A 20 mm steel deck rides on air bearings. To keep the deck low, each bearing pad lies in a notch in it, and something must bridge that notch and pass the pad's load into the deck.

The notch is 118 mm wide and open at the deck's end; its closed end is 89 mm from the pad's middle. At that middle an adjusting stud, M20 x 1.5, comes up and is locked by a nut 30 mm across its flats. A 6 mm shoulder screw, 40 mm from the stud along the notch, passes freely down to the pad and keeps it from turning.

The stud normally pushes up with about 3.3 kN, and with 5.4 kN at worst. Its seat should give by no more than 0.02 mm, since the air film is only 0.009 mm thick. Fifty are needed a year.

Stiffness governs here. I lay a flat plate of 170 x 158 x 20 across the notch, which laps the deck by 20 mm on each side and leaves a straight seat for a weld.

The stud lifts the plate off the deck, so the plate hangs on the welds along its two outer edges, 158 mm apart. Taken as a beam between them, it gives by 5,400 x 158³ / (48 x 210,000 x 113,000) = 0.019 mm. Shear adds 0.001 mm, so the worst load uses up the whole 0.02 mm; at the usual 3.3 kN it gives by 0.012 mm. The stress beside the stud is about 22 MPa. At 12 mm thick it would give by 0.087 mm, too much for this film.

The 20 mm also gives the M20 x 1.5 stud a thread as long as its diameter, cut right through. A 7 mm hole, 40 mm away on the centre line, lets the shoulder screw move freely.

S235 welds well to the deck and is strong enough. The outline is laser-cut with 8 mm corners and deburred; the two holes are drilled and tapped in a jig, because their distance must suit the pad.

The part in CadQuery (millimetres):

```python
"""Y pad cap."""

import cadquery as cq

KEEPER_D = 6

# Bridge pad
PAD_LENGTH = 170
PAD_WIDTH = 110
STUD_D = 20

KEEPER_X = -40
PAD_PLAY = 4
PAD_CAP_LAP = 20
Y_PAD_CAP_T = 20

cap = (
    cq.Workplane("XY")
    .box(PAD_LENGTH, PAD_WIDTH + 2 * (PAD_PLAY + PAD_CAP_LAP), Y_PAD_CAP_T, centered=(True, True, False))
    .edges("|Z")
    .fillet(8)
)

# Holes for the pad's stud and its keeper, the shoulder screw
cap = (
    cap.faces(">Z")
    .workplane(origin=(0, 0, Y_PAD_CAP_T))
    .pushPoints([(0, 0)])
    .hole(STUD_D)
    .pushPoints([(KEEPER_X, 0)])
    .hole(KEEPER_D + 1)
)

result = cap
```
